An omni wheel for a small robot has to be fixed to a bare gearmotor shaft. Design the piece between them.

Datum: the gearbox's face, outward positive.
- Shaft: 4 mm, ending at 12 mm with a 0.3 mm chamfer; its last 8 mm have a flat, 3.5 mm across
- A retaining ring on the shaft ends at 3.1 mm; screw heads end at 3.65 mm, and lie between 5.65 and 11.4 mm from the axis
- The wheel's plates seat at 11 mm and stack to 31.3 mm. They have 12 mm bores and four 3.4 mm holes on a 21 mm circle, for M3 x 25 screws from outside
- The inner rollers reach back to 8.5 mm, from 17 mm radius outward
- The wheel must come off with a hand key
- Loads: 0.6 N m at stall; 27 N across the shaft at 27.3 mm
- Yearly need: 30

The plates must run true to the shaft, so I turn the hub from 6061 bar. The spigot and the seat are cut in one setting. The hub is then held by that spigot while the 4 mm bore is reamed.

The spigot is 11.96 mm across for the 12 mm bores. At 20 mm long it stops 0.3 mm inside the stack, so the screws clamp plates and not spigot.

A 28 mm flange, 6.6 mm thick, has the four M3 threads; the screws reach 4.7 mm into it. The M4 set screw goes through the same flange, at 45° between them, and presses on the shaft's flat. A separate collar for it would push the wheel further out. Its axis lies 7.25 mm from the gearbox, where a 2 mm key just passes behind the rollers.

A short 10 mm nose reaches back to 3.5 mm, clear of the retaining ring. The reamed length ends in a 3.8 mm pilot hole, whose step stops the shaft.

CAD program (build123d, mm):

```python
"""Wheel hub. 0 is the face on which the wheel's plates seat, 11 mm from the gearbox's face; +z points outward."""

import math
from build123d import *

DOWN = (Align.CENTER, Align.CENTER, Align.MAX)
M3 = 3
M4 = 4
LEAD_IN = 0.3
SHAFT_D = 4
SHAFT_L = 12
STAR_BORE = 12
BOLT_CIRCLE = 21
BOLTS = 4
HUB_AT, HUB_D, HUB_FLANGE, HUB_BOSS_D, HUB_L = 11, 28, 6.6, 10, 7.5
SPIGOT_D, SPIGOT_L, HUB_CHAMFER = STAR_BORE - 0.04, 20, 0.5
HUB_BORE_L = SHAFT_L - 0.2 - HUB_AT + HUB_L  # the shaft's chamfer stops on the end of the reamed length
HUB_PILOT_D, HUB_PILOT_L = 3.8, 11
SET_AT = -3.75
SET_ANGLE = 45
SET_TAP = 13.6


def polar(radius, angle):
    return radius * math.cos(math.radians(angle)), radius * math.sin(math.radians(angle))


HUB_HOLES = [polar(BOLT_CIRCLE / 2, k * 360 / BOLTS) for k in range(BOLTS)]

with BuildPart() as hub:
    with BuildSketch(Plane.XZ) as section:
        Polygon((0, -HUB_L), (HUB_BOSS_D / 2, -HUB_L), (HUB_BOSS_D / 2, -HUB_FLANGE), (HUB_D / 2, -HUB_FLANGE), (HUB_D / 2, 0), (SPIGOT_D / 2, 0), (SPIGOT_D / 2, SPIGOT_L), (0, SPIGOT_L), align=None)
        chamfer([v for v in section.vertices() if v.X > 0 and (v.X > HUB_D / 2 - 1 or not -HUB_L + 0.1 < v.Y < SPIGOT_L - 1)], HUB_CHAMFER)
    revolve(axis=Axis.Z)
    with Locations(Pos(Z=-HUB_L) * Rot(X=180)):
        CounterSinkHole(SHAFT_D / 2, SHAFT_D / 2 + LEAD_IN, HUB_BORE_L, 90)  # 4 H7, the gearmotor's shaft
        Cylinder(HUB_PILOT_D / 2, HUB_PILOT_L, align=DOWN, mode=Mode.SUBTRACT)
    with Locations(HUB_HOLES):
        Hole(M3 / 2)
    with Locations(Rot(Z=SET_ANGLE) * Pos(HUB_D / 2, 0, SET_AT) * Rot(Y=90)):
        Cylinder(M4 / 2, SET_TAP, align=DOWN, mode=Mode.SUBTRACT)

result = hub.part
```
